- Closed top of an outrunner's rotor: carries the propeller and drives cooling air out, in either direction.
- Heights are from its seam with the steel ring below.
- Ring: 79 mm outside, 76.2 bore.
- 42 magnets inside the ring, 4.2 wide, tops at −1.5, inner faces at radius 36.3.
- Shaft, pressed in from above: 6.02 mm, with a 9.08 mm head from 5.7 to 8.7.
- Bearing inner ring, 8.9 across, top at 0.9; its outer ring must stay free. The bearing column is 17.6 across, with its top also at 0.9.
- Coils reach 0.3, between radii 28 and 35.
- Propeller, seated at 8.8: four M3 on a 15 mm circle, four on 22, turned 45°.
- Loads: 80 N lift, 3 N m tilting, 2.35 N m torque; 5,770 rpm.
- Rain and dust; low mass. 1,500 a year.

Low mass and rain together ask for a thin, closed shell. I turn it from 6061-T6, with spigot, boss and shaft bore in one chucking so that the rotor runs true, then mill the holes, vents and fan.

The top is a 5° cone with a 0.9 mm skin, thickened to a 26.5 mm hub where the propeller pulls. The M3 holes are blind, with 5 mm of thread, so no water enters there.

Eight vanes, 1 mm thick, hang under the skin. They are radial because the motor runs both ways. Each stands behind a web between two vents, so it doesn't block the outlet.

The spigot is 0.08 mm over the ring's bore. Below it, 42 fingers leave 4.3 mm notches that space the magnets and help carry torque.

An 8.6 mm boss bears on the inner ring alone. Round it, a skirt with a 19 mm bore overlaps the column by 0.9 mm and sheds spray from the bearing.

CAD program (CadQuery, mm):

```python
"""Rotor cap."""

import math
import cadquery as cq

MOTOR_D = 79
MOTOR_R = MOTOR_D / 2
EDGE, LEAD_IN = 0.2, 0.3  # broken edges; chamfers that lead into fits
VENTS, VENT_H, WEB = 8, 3.2, 3
VENT_CUTTER_D, VENT_PATH_R = 16, 42.5  # a T-slot cutter runs round the rim, so the webs widen inward
RUN_GAP = 0.5
FOOT_H = 3.5
RIM_H = 5.2
RIM_TOP = FOOT_H + RIM_H
CORNER_R = 3.5
BEARING_BORE = 6
BEARING_W = 5
UPPER_BEARING_Z = 15.1
COLUMN_TOP = UPPER_BEARING_Z + BEARING_W
M3, M3_TAP_DRILL = 3, 2.5
DRILL_POINT = 118
RING_H, RING_WALL = 10, 1.4
RING_Z = RIM_TOP + RUN_GAP
RING_BORE = MOTOR_D - 2 * RING_WALL
CAP_Z = RING_Z + RING_H
CAP_RIM_H, CAP_VENT_Z, LAND, LAND_STEP = 5.5, 2.8, 1.3, 0.2
PAD_D, PAD_TOP, PAD_H, PAD_FILLET = 35, 8.8, 1.3, 0.8
PROP_HOLES = [(15, 0), (22, 45)]  # circle and first angle of each set of four M3 for the propeller
PROP_THREAD, PROP_DRILL = 5, 5.9  # blind, so that the top stays closed
CAP_WALL, CAP_SKIN = 2.5, 0.9  # rim and top
SPIGOT_H, SPIGOT_PRESS, FINGER_H = 1.5, 0.08, 2  # spigot with 42 magnet fingers
HUB_D, SKIRT_D, SKIRT_BORE = 26.5, 23, 19  # hub whose skirt overlaps the column
BOSS_D, BOSS_H = 8.6, 0.5  # boss that bears on the upper inner ring alone
BOSS_Z = COLUMN_TOP - CAP_Z
SKIRT_H = BOSS_Z + BOSS_H
VANE_T, VANE_Z, CEILING_FLAT = 1, 1.5, 6  # fan vanes, one behind each web
CAP_BORE_R = MOTOR_R - CAP_WALL
CONE_R, CONE_Z = MOTOR_R - LAND - LAND_STEP, CAP_RIM_H + LAND_STEP
CONE_SLOPE = (PAD_TOP - PAD_H - CONE_Z) / (CONE_R - PAD_D / 2)
COLLAR_D = 9
COLLAR_SINK = 0.1
COLLAR_H = 3
POLES = 42
MAGNET_W = 4.2
MAGNET_PLAY = 0.1


def polar(r, angle, z=0):
    return cq.Vector(r * math.cos(math.radians(angle)), r * math.sin(math.radians(angle)), z)


def turned(points):
    """A body of revolution about Z from its (radius, height) profile."""
    return cq.Workplane("XZ").polyline(points).close().revolve(360, (0, 0, 0), (0, 1, 0))


def ring_of(body, count):
    """Equally spaced copies of a body round Z, as one tool."""
    solids = body.solids().vals()
    return cq.Compound.makeCompound(
        [s.rotate(cq.Vector(0, 0, 0), cq.Vector(0, 0, 1), k * 360 / count) for k in range(count) for s in solids]
    )


def tapped_hole(thread, drilled):
    """A blind M3 hole with its countersink and drill point, from z = 0 downward."""
    point = M3_TAP_DRILL / 2 / math.tan(math.radians(DRILL_POINT / 2))
    return turned([(0, 0), (0, -drilled - point), (M3_TAP_DRILL / 2, -drilled), (M3_TAP_DRILL / 2, -thread),
                   (M3 / 2, -thread), (M3 / 2, -EDGE / 2), (M3 / 2 + EDGE / 2, 0)])


def sector(inner_r, outer_r, count, rib, height):
    """The room between two of count radial ribs, about +x, with milled corners."""
    inner, outer = (180 / count - math.degrees(math.asin(rib / 2 / r)) for r in (inner_r, outer_r))
    a, b = polar(inner_r, -inner), polar(inner_r, inner)
    c, d = polar(outer_r, outer), polar(outer_r, -outer)
    return (
        cq.Workplane("XY")
        .moveTo(a.x, a.y)
        .threePointArc((inner_r, 0), (b.x, b.y))
        .lineTo(c.x, c.y)
        .threePointArc((outer_r, 0), (d.x, d.y))
        .close()
        .extrude(height)
        .edges("|Z")
        .fillet(CORNER_R)
    )


def ceiling(r):
    """Height of the cap's underside: flat round the hub, then one skin under the cone."""
    return CONE_Z - CAP_SKIN + (CONE_R - max(r, HUB_D / 2 + CEILING_FLAT)) * CONE_SLOPE


def vent_lead(r):
    """Degrees by which the cutter's edge at radius r runs ahead of its axis."""
    return math.degrees(math.acos((r ** 2 + VENT_PATH_R ** 2 - (VENT_CUTTER_D / 2) ** 2) / (2 * r * VENT_PATH_R)))


def vent_section(angle):
    """Half of the cutter's section, inward from its axis, at the given angle round the rim."""
    cutter_r, half_h = VENT_CUTTER_D / 2, VENT_H / 2
    plane = cq.Plane(origin=polar(VENT_PATH_R, angle), xDir=polar(1, angle), normal=polar(1, angle - 90))
    return (
        cq.Workplane(plane)
        .moveTo(0, -half_h)
        .lineTo(half_h - cutter_r, -half_h)
        .threePointArc((-cutter_r, 0), (half_h - cutter_r, half_h))
        .lineTo(0, half_h)
        .close()
    )


def vent(start, end):
    """The room that one vent takes out of a rim, about z = 0, with half-round ends."""
    run = vent_section(start).revolve(end - start, (-VENT_PATH_R, 0, 0), (-VENT_PATH_R, 1, 0))
    first = vent_section(start).revolve(90, (0, 0, 0), (0, 1, 0))
    last = vent_section(end).revolve(90, (0, 0, 0), (0, -1, 0))
    return run.union(first).union(last)


spigot_r, tip = (RING_BORE + SPIGOT_PRESS) / 2, -SPIGOT_H - FINGER_H
head_z, bore_r = PAD_TOP - COLLAR_SINK - COLLAR_H, BEARING_BORE / 2
flat_r = HUB_D / 2 + CEILING_FLAT

# fillet between the cone and the pad
cone_angle = math.degrees(math.atan(CONE_SLOPE))
fillet_centre = cq.Vector(
    PAD_D / 2 + PAD_FILLET,
    PAD_TOP - PAD_H + PAD_FILLET * (math.hypot(1, CONE_SLOPE) - CONE_SLOPE),
)
on_cone, midway, on_pad = (
    (fillet_centre + polar(PAD_FILLET, angle)).toTuple()[:2]
    for angle in (270 - cone_angle, 225 - cone_angle / 2, 180)
)

cap = (
    cq.Workplane("XZ")
    .polyline([
        (bore_r, BOSS_Z), (BOSS_D / 2, BOSS_Z), (BOSS_D / 2, SKIRT_H), (SKIRT_BORE / 2, SKIRT_H),
        (SKIRT_BORE / 2, 0), (SKIRT_D / 2, 0), (SKIRT_D / 2, VANE_Z),
        (CAP_BORE_R, VANE_Z), (CAP_BORE_R, tip), (spigot_r - LEAD_IN, tip), (spigot_r, tip + LEAD_IN), (spigot_r, 0),
        (MOTOR_R - EDGE, 0), (MOTOR_R, EDGE), (MOTOR_R, CAP_RIM_H - EDGE), (MOTOR_R - EDGE, CAP_RIM_H),
        (MOTOR_R - LAND, CAP_RIM_H), (CONE_R, CONE_Z), on_cone,
    ])
    .threePointArc(midway, on_pad)
    .lineTo(PAD_D / 2, PAD_TOP - EDGE)
    .lineTo(PAD_D / 2 - EDGE, PAD_TOP)
    .lineTo(COLLAR_D / 2, PAD_TOP)
    .lineTo(COLLAR_D / 2, head_z)
    .lineTo(bore_r + LEAD_IN, head_z)
    .lineTo(bore_r, head_z - LEAD_IN)
    .close()
    .revolve(360, (0, 0, 0), (0, 1, 0))
)

# pockets that leave the fan's vanes
under_skin = turned([(0, 0), (MOTOR_R, 0), (MOTOR_R, ceiling(MOTOR_R)), (flat_r, ceiling(flat_r)), (0, ceiling(0))])
pocket = (
    sector(HUB_D / 2, CAP_BORE_R, VENTS, VANE_T, PAD_TOP)
    .translate((0, 0, VANE_Z))
    .rotate((0, 0, 0), (0, 0, 1), 180 / VENTS)
    .intersect(under_skin)
)
cap = cap.cut(ring_of(pocket, VENTS))

# a notch for each magnet
notches = (
    cq.Workplane("XY", origin=(0, 0, tip))
    .polarArray(CAP_BORE_R, 0, 360, POLES)
    .rect(2 * CAP_WALL, MAGNET_W + MAGNET_PLAY)
    .extrude(FINGER_H)
)
cap = cap.cut(notches)

hole = tapped_hole(PROP_THREAD, PROP_DRILL)
for circle, first in PROP_HOLES:
    cap = cap.cut(ring_of(hole.translate(polar(circle / 2, first, PAD_TOP)), 4))

beside = vent_lead(MOTOR_R) + math.degrees(math.asin(WEB / MOTOR_D))
rim_vent = vent(beside, 360 / VENTS - beside).translate((0, 0, CAP_VENT_Z))
cap = cap.cut(ring_of(rim_vent, VENTS))

result = cap
```
